A brush head hangs from a cross shaft and may roll a little to follow uneven steps. One of these lugs stands on each side of the head's carrier and ends that roll.

Heights are from the carrier's top face; distances across are from the machine's middle.
- Cross shaft: 16 mm, level, axis 34 mm up. It passes through both lugs.
- Roll axis: fore and aft, in the middle, 16 mm up. Roll to be stopped at 3° each way.
- Lug's inner face: 92 mm out. The lift arm begins at 104 mm.
- The carrier reaches 51 mm ahead of the shaft and 28 mm behind it.
- The head also pitches a few degrees about the shaft.
- Worst load: 2,100 N between shaft and lug, upward or downward, when one end of the head is caught during lifting.
- Wet; 600 a year.

Rolling by 3° moves a lug at 96 mm up or down by 96 × tan 3° = 5.0 mm, so the shaft runs in an upright slot. It is 16.5 mm wide and 26.2 mm high, which gives a 16 mm shaft 5.1 mm each way. The slot's ends are the stops, and no separate part is needed.

The lug is laser-cut from 4 mm 304 and stands 8 mm clear of the arm. Its foot is 44 mm wide for the weld, and it narrows to a rounded top.

The weakest place is the bridge over the slot, 7.9 mm deep. Taken as a clamped beam it sees 2,100 × 16.5 / 8 = 4,330 N mm over 41.6 mm³, or 104 MPa. That is under the yield of 304, about 205 MPa. The sides of the slot, 9.5 mm each, carry 28 MPa.

The model, in FreeCAD:

```python
"""Carrier lug. About the cross shaft, whose travel in the slot limits the roll.

It is drawn lying down: x runs aft, y up and z across the machine. The carrier's top face is at y = -34.
"""

import math
import FreeCAD as App
import Part
from FreeCAD import Vector

CROSS = Vector(0, 172, 224)
CROSS_D = 16
ROLL_RANGE = 3
CARRIER_T = 4
LUG_X = 92
HEAD_Z = 8
HEAD_TOP = 178
CARRIER_Z = HEAD_Z + HEAD_TOP


def tan(degrees):
    return math.tan(math.radians(degrees))


def slot(length, width, height):
    """A slot along y about the origin, length between its centres."""
    y, r = length / 2, width / 2
    wire = Part.Wire([
        Part.Arc(Vector(r, y, 0), Vector(0, y + r, 0), Vector(-r, y, 0)).toShape(),
        Part.LineSegment(Vector(-r, y, 0), Vector(-r, -y, 0)).toShape(),
        Part.Arc(Vector(-r, -y, 0), Vector(0, -y - r, 0), Vector(r, -y, 0)).toShape(),
        Part.LineSegment(Vector(r, -y, 0), Vector(r, y, 0)).toShape(),
    ])
    return Part.Face(wire).extrude(Vector(0, 0, height))


foot = CARRIER_Z + CARRIER_T - CROSS.z
points = [(-22, foot), (22, foot), (16, 21), (-16, 21), (-22, foot)]
lug = Part.Face(Part.makePolygon([Vector(x, y, 0) for x, y in points])).extrude(Vector(0, 0, CARRIER_T))
top_corners = [e for e in lug.Edges
               if abs(e.CenterOfMass.z - CARRIER_T / 2) < 0.01 and e.CenterOfMass.y > 20]
lug = lug.makeFillet(14, top_corners)
lug = lug.cut(slot(2 * (LUG_X + CARRIER_T) * tan(ROLL_RANGE) - 0.4, CROSS_D + 0.5, CARRIER_T))

result = lug
Part.show(result)
```
